We need the piece that joins a battery pack's front left mounting foot to the pack's side. Datum: the lower of two M6 threads in the pack's flat side bosses; the other is 20 mm above it.

The foot is a steel pan. Its flat underside lies 55.7 mm above the datum, and begins 0 to 8 mm out from the boss faces. Two beads pressed up in the pan leave hollows 1.8 mm deep in it: one from 47 to 9 mm left and 12 to 28 mm out, one from 6 to 21 mm right and 6 to 30 mm out. The car's bolt passes through it 45 mm left and 40 mm out. A rubber buffer with a 15 mm neck hangs under it, 3 mm left and 32 mm out; its body, 25 mm across, begins 2.7 mm below the underside. The pan's right rim has its inner face 24.7 mm right of the datum and hangs 2.7 mm below the underside.

The foot carries about a quarter of 25 kg, 61 N at rest, and road shocks on top. Dry car interior. 200,000 a year.

Foot and bosses face at right angles, so an angle pressed from 1.9 mm S355 sheet joins them: a wall bolted through two 6.6 mm holes, and a flange turned outward under the foot, to which it is spot-welded. The spots go where the pan is flat: between its two hollows, and left of them.

The flange reaches 22 mm out and so stops 2.5 mm short of the buffer's neck. It reaches 2.5 mm over the buffer's body, and clears it by 2.7 - 1.9 = 0.8 mm. Its right corner is cut away from 21 mm right of the datum, which clears the foot's rim by 3.7 mm.

The wall is 85 mm wide. Its outer 13 mm on each side flare out by 4 mm, and a pad 2 mm high is pressed beside the bolts; both stiffen the sheet. At rest the foot bends the wall with 61 N x 40 mm = 2.4 N m. Over 78 x 1.9 mm at the upper bolt that is about 50 MPa, if the full width shares it. The car's bolt stands 45 mm aside, which adds twist, so road shocks need a test.

The part in CadQuery (millimetres):

```python
"""Left bracket, in the pack's coordinates: the brief's datum is at (-270, -155, 32), right is +x, out is -y and up is +z."""

import math
import cadquery as cq

M6_CLEAR = 6.6
BRACKET_T = 1.9
FOOT_T = 2.28
PAD_FLANK = 68
EASE = 0.42  # share of a pressed ramp over which it rounds off
SEAT_Y = 155  # faces of the side bosses
LEFT_BRACKET_BOLTS = [(-270, 32), (-270, 52)]  # x, z
FOOT_TOP = 90
FOOT_RIM = 5
BRACKET_LIP = -177
LEFT_BRACKET = {"seat": (-315, -256, -SEAT_Y), "bottom": 18, "bolts": LEFT_BRACKET_BOLTS, "pads": [(-295.5, 55, 22, 44, 10, 2)]}
FLANK_W, FLANK_LAND, FLANK_FLARE = 13, 2, 4
BRACKET_TAB = (-289.5, LEFT_BRACKET["bottom"], 7, 8, 2)  # under the left bracket: x, z, width, height, corner
SECTIONS = 12  # steps along a pressed ramp


def about(u, v, width, length, radius, y=-SEAT_Y):
    """A rounded rectangle around (x, z), facing -y."""
    sketch = cq.Sketch().rect(width, length).vertices().fillet(radius)
    return cq.Workplane("XZ", origin=(u, y, v)).placeSketch(sketch)


def section(x, flare=0, lag=0):
    """The sheet's closed outline across x; lag shifts the outer skin of the upright along x."""
    y, bottom = LEFT_BRACKET["seat"][2] - flare, LEFT_BRACKET["bottom"]
    inner = BRACKET_T + 1
    outer = inner + BRACKET_T
    yc, zc = y - outer, FOOT_TOP - FOOT_T - outer  # centre of the bend
    h = math.sqrt(0.5)

    a = cq.Vector(x, y - BRACKET_T, bottom)
    b = cq.Vector(x, y - BRACKET_T, zc)
    c = cq.Vector(x, yc, zc + inner)
    d = cq.Vector(x, BRACKET_LIP, zc + inner)
    e = cq.Vector(x, BRACKET_LIP, zc + outer)
    f = cq.Vector(x, yc, zc + outer)
    g = cq.Vector(x + lag, y, zc)
    i = cq.Vector(x + lag, y, bottom)

    if lag:
        k = 4 / 3 * (math.sqrt(2) - 1)
        bend = cq.Edge.makeBezier(
            [
                f,
                cq.Vector(x + lag * k / 2, yc + k * outer, zc + outer),
                cq.Vector(x + lag * (1 - k / 2), y, zc + k * outer),
                g,
            ]
        )
    else:
        bend = cq.Edge.makeThreePointArc(f, cq.Vector(x, yc + h * outer, zc + h * outer), g)

    return cq.Wire.assembleEdges(
        [
            cq.Edge.makeLine(a, b),
            cq.Edge.makeThreePointArc(b, cq.Vector(x, yc + h * inner, zc + h * inner), c),
            cq.Edge.makeLine(c, d),
            cq.Edge.makeLine(d, e),
            cq.Edge.makeLine(e, f),
            bend,
            cq.Edge.makeLine(g, i),
            cq.Edge.makeLine(i, a),
        ]
    )


def flank(x, side):
    """The ramp and the land beside the seat, towards +x or -x. Unlike neighbours run into each other in an S-curve."""
    run = FLANK_W - FLANK_LAND
    ease = EASE * run
    # it keeps the sheet's thickness on the slope
    lag = 4 / 3 * BRACKET_T * math.tan(math.atan2(FLANK_FLARE, run - ease) / 2)
    sections = []
    for step in range(SECTIONS + 1):
        t = step / SECTIONS
        b1, b2, b3 = 3 * t * (1 - t) ** 2, 3 * t**2 * (1 - t), t**3
        along = b1 * ease + b2 * (run - ease) + b3 * run
        sections.append(section(x + side * along, FLANK_FLARE * (b2 + b3), side * lag * (b1 + b2)))
    ramp = cq.Solid.makeLoft(sections)
    land = cq.Solid.extrudeLinear(section(x + side * run, FLANK_FLARE), [], cq.Vector(side * FLANK_LAND, 0, 0))
    return [land, ramp]


def pressing():
    """The bent sheet with its flared flanks, sewn from the skins of its bays."""
    left, right, _ = LEFT_BRACKET["seat"]
    middle = cq.Solid.extrudeLinear(section(left), [], cq.Vector(right - left, 0, 0))
    faces = []
    for bay in [*flank(left, -1), middle, *flank(right, 1)]:
        for face in bay.Faces():
            size = face.BoundingBox()
            if size.xlen < 0.01 and left - FLANK_W + 0.01 < face.Center().x < right + FLANK_W - 0.01:
                continue  # a joint between two bays
            if face.geomType() != "PLANE" and min(size.ylen, size.zlen) < 0.01:
                face = cq.Face.makeFromWires(face.outerWire())
            faces.append(face)
    return cq.Workplane(obj=cq.Solid.makeSolid(cq.Shell.makeShell(faces))).clean()


def pad(sizes, depth):
    """A shallow pad (x, z, width, length, corner, height), pressed out of the sheet: its metal at depth 0, the hollow behind it at the sheet's thickness."""
    u, v, width, length, corner, height = sizes
    inset = depth / 5
    return (
        about(u, v, width - 2 * inset, length - 2 * inset, corner - inset, -SEAT_Y - BRACKET_T + depth)
        .extrude(height, taper=PAD_FLANK)
        .faces("<Y")
        .edges()
        .fillet(2 * BRACKET_T - depth)
    )


plate = pressing()
for sizes in LEFT_BRACKET["pads"]:
    plate = plate.union(pad(sizes, 0)).cut(pad(sizes, BRACKET_T))

bolts = (
    cq.Workplane("XZ", origin=(0, -SEAT_Y, 0))
    .pushPoints(LEFT_BRACKET["bolts"])
    .circle(M6_CLEAR / 2)
    .extrude(BRACKET_T)
)
plate = plate.cut(bolts)

plate = plate.union(about(*BRACKET_TAB).extrude(BRACKET_T))

# room for the foot's rim
rim = about((-249 - 230) / 2, FOOT_TOP - FOOT_RIM / 2, 249 - 230, 3 * FOOT_RIM, 3).extrude(30)
result = plate.cut(rim)
```
